A stepper motor with a lead screw drives the cross slide of a small dosing stage, and this bracket holds the motor on a flat 4 mm aluminium deck with the screw's axis level and 30 mm up. The motor is 42 mm square, with a 22 mm boss 2 mm high and M3 threads on a 31 mm square; the nut is fixed to the slide, so the motor must be able to shift at least 0.7 mm each way before it is tightened. Measured from the deck point below the axis at the motor's front face, the deck's two M4 threads lie 19 mm forward and 14 mm to each side, the slide's nut plate comes as near as 9 mm, with its lower edge 16 mm up, and a beam runs 27 mm to one side of the axis; the screw pushes or pulls with up to 100 N, and the yearly need is 200.

An angle of 3 mm 5052-H32 sheet, laser-cut, bent once and anodised black, does this job without tooling. The motor sits on the outer face of the upright, which is 44 mm wide and 51 mm high.

The foot points away from the motor, under the lead screw. Below the motor only 30 − 21 = 9 mm is free, too little to reach screws. On this side the foot is 3 mm thick and passes under the nut plate.

The boss has a 24 mm hole and the M3 screws have 4.5 mm holes, so the motor can shift 0.75 mm each way and line itself up with the nut. The M3 screws need flanged heads or washers about 7 mm wide, as an ordinary 5.5 mm head would not cover its hole once shifted.

The foot is weakest across its two 4.5 mm screw holes. There 100 N × 28.5 mm / ((44 − 9) × 3² / 6) = 54 MPa, against a yield of about 190 MPa.

The part in OpenSCAD (millimetres):

```openscad
// Motor bracket, in the whole machine's coordinates: the deck point below
// the axis at the motor's front face is [-85, 135, 258], and the lead screw
// runs from there toward +x.

$fn = 96;
eps = 0.01;

M4_CLEAR = 4.5;

function span(size, middle = 0) = [middle - size / 2, middle + size / 2];
function grid(xs, ys) = [for (y = ys, x = xs) [x, y]];
function arc(centre, r, from, to, steps = 24) =
    [for (i = [0 : steps])
        let (a = from + (to - from) * i / steps)
        centre + r * [cos(a), sin(a)]];

DECK = [254, 258];
BRACKET_T = 3;
MOTOR = [42, 34];
MOTOR_HOLES = grid(span(31), span(31));
MOTOR_SEAT = 24;
MOTOR_CLEAR = 4.5;
X_MOTOR = [-85, 135, 288];
X_MOTOR_FEET = grid([-66], span(28, X_MOTOR[1]));

t = BRACKET_T;
x = X_MOTOR[0];
y = X_MOTOR[1];
z = X_MOTOR[2];

// A sheet with a square bend of inner radius t, seen along y.
module section() {
    bend = [x + 2 * t, DECK[1] + 2 * t];
    top = z + MOTOR[0] / 2;
    polygon(concat(
        [[x + 27, DECK[1]]],
        arc(bend, 2 * t, 270, 180),
        [[x, top], [x + t, top]],
        arc(bend, t, 180, 270),
        [[x + 27, DECK[1] + t]]
    ));
}

module hole(d, depth) {
    translate([0, 0, -eps])
        cylinder(d = d, h = depth + 2 * eps);
}

module bracket() {
    difference() {
        translate([0, y, 0])
            rotate([90, 0, 0])
                linear_extrude(MOTOR[0] + 2, center = true)
                    section();

        translate(X_MOTOR)
            rotate([0, 90, 0])
                hole(MOTOR_SEAT, t);

        for (p = MOTOR_HOLES)
            translate(X_MOTOR + [0, p[0], p[1]])
                rotate([0, 90, 0])
                    hole(MOTOR_CLEAR, t);

        for (p = X_MOTOR_FEET)
            translate([p[0], p[1], DECK[1]])
                hole(M4_CLEAR, t);
    }
}

bracket();
```
